The left and right legs of a spray drone spread when it lands. A cross member ties them together, and at the front it also carries the radars.
- Legs: round, 28 mm across. One M5 bolt through each, the two parallel and 442 mm apart.
- The bolts leave 5 mm for this part between leg and nut.
- Pull between the legs in a hard landing: about 180 N.
- Radars: 0.25 kg in all, on two M5 bolts parallel to the leg bolts, 22 mm each side of the middle. Each bolt runs in an 8 mm sleeve that enters from the radar side and stops against the far wall.
- The same part must serve front and rear.
- Outdoors, washed down often.
- 4,000 a year.

Only 5 mm is free under each nut, yet the middle must hold the radars steady along the bolts, which lie fore and aft, 14° off level. One tube gives both: round in the middle, pressed flat at the ends. A flat bar of 31 x 5 mm would fit the bolts and, standing on edge, bear the weight, but along the bolts it would be only about a twelfth as stiff.

I use 20 x 1.5 mm tube in 6061, bought annealed and heat-treated to T6 only after pressing; pressed in T6, the folded edges of the flat would crack. Pressing brings the two walls together to 3 mm over the last 36 mm, and the flat spreads to about 31 mm. The change from round to flat takes 24 mm. Beside the 5.5 mm bolt hole some 75 mm² remains, so 180 N gives under 3 MPa.

In the middle, two 5.5 mm holes pass through. On the radar side they open to 8.2 mm for the sleeves, while the far wall keeps the small hole and stops them. Every brace has these holes, so one part serves front and rear. It is powder-coated against spray and mud.

The bore stays bare, and at the rear the radar holes are open to wash water. Without drains it would stand some 4 mm deep below them, deeper beside the flats. So at each end a 4 mm hole passes through both edges, 8 mm short of the flat. There the bore lies some 3 mm lower than in the middle, and is still 5.7 mm wide, so the drill clears its walls. With holes in one edge only, a brace fitted the other way up would not drain. About as much metal remains there as beside the bolt hole.

The part in CadQuery (millimetres):

```python
"""Leg brace."""

import math
import cadquery as cq

ARM_Z = 548               # height of arms, rails and beams
BOX_H = 65
LEG_WALL = 1.5
LEG_TOP_Y, TRACK_HALF, LEG_RAKE = 195, 252, 14
FOOT_R = 23
BRACE_D, BRACE_DOWN, BRACE_FLAT, BRACE_END = 20, 232, 36, 14
BRACE_DRAIN = (8, 4)      # a hole through both edges at each end: from the flat, diameter
RADAR_BOLT_Y, CRUSH_D = 22, 8             # sleeves keep the bolts from crushing the tubes


def sin(degrees): return math.sin(math.radians(degrees))


def cos(degrees): return math.cos(math.radians(degrees))


LOOP_DROP = ARM_Z - BOX_H / 2 - FOOT_R
LOOP_SPLAY = math.degrees(math.atan2(TRACK_HALF - LEG_TOP_Y, LOOP_DROP))

CLEAR = {2.5: 2.9, 3: 3.4, 4: 4.5, 5: 5.5, 6: 6.6, 8: 9}

BRACE_HALF = LEG_TOP_Y + BRACE_DOWN * cos(LEG_RAKE) * sin(LOOP_SPLAY)


def pressed_tube(wide, thick, flat_wide, flat_thick, round_to, taper):
    """A round length along x that flattens out toward both ends."""
    tube = cq.Workplane("YZ", origin=(-round_to, 0, 0)).slot2D(wide, thick).extrude(2 * round_to)
    for side in (-1, 1):
        tube = tube.union(
            cq.Workplane("YZ", origin=(side * round_to, 0, 0))
            .slot2D(wide, thick)
            .workplane(offset=side * taper)
            .slot2D(flat_wide, flat_thick)
            .loft(ruled=True)
        )
    return tube


def make_leg_brace():
    """Tube along x with both ends pressed flat, z along its bolts."""
    end, flat = BRACE_HALF + BRACE_END, math.pi * (BRACE_D - LEG_WALL) / 2 + LEG_WALL
    taper = 1.2 * BRACE_D
    round_to = end - BRACE_FLAT - taper

    brace = pressed_tube(BRACE_D + 0.01, BRACE_D, flat, 2 * LEG_WALL, round_to, taper)
    for side in (-1, 1):
        brace = brace.union(
            cq.Workplane("YZ", origin=(side * (end - BRACE_FLAT), 0, 0))
            .slot2D(flat, 2 * LEG_WALL)
            .extrude(side * BRACE_FLAT)
        )
    bore_d = BRACE_D - 2 * LEG_WALL
    brace = brace.cut(pressed_tube(bore_d + 0.01, bore_d, flat - 2 * LEG_WALL, 0.02, round_to, taper))

    bolts = (
        cq.Workplane("XY")
        .pushPoints([(s * x, 0) for s in (-1, 1) for x in (BRACE_HALF, RADAR_BOLT_Y)])
        .circle(CLEAR[5] / 2)
        .extrude(BRACE_D, both=True)
    )
    sleeves = (
        cq.Workplane("XY")
        .pushPoints([(-RADAR_BOLT_Y, 0), (RADAR_BOLT_Y, 0)])
        .circle((CRUSH_D + 0.2) / 2)
        .extrude(-BRACE_D)
    )
    # The bore drains whichever edge is fitted downward
    short, drain = BRACE_DRAIN
    drains = (
        cq.Workplane("XZ")
        .pushPoints([(s * (end - BRACE_FLAT - short), 0) for s in (-1, 1)])
        .circle(drain / 2)
        .extrude(BRACE_D, both=True)
    )
    return brace.cut(bolts).cut(sleeves).cut(drains)


result = make_leg_brace()
```
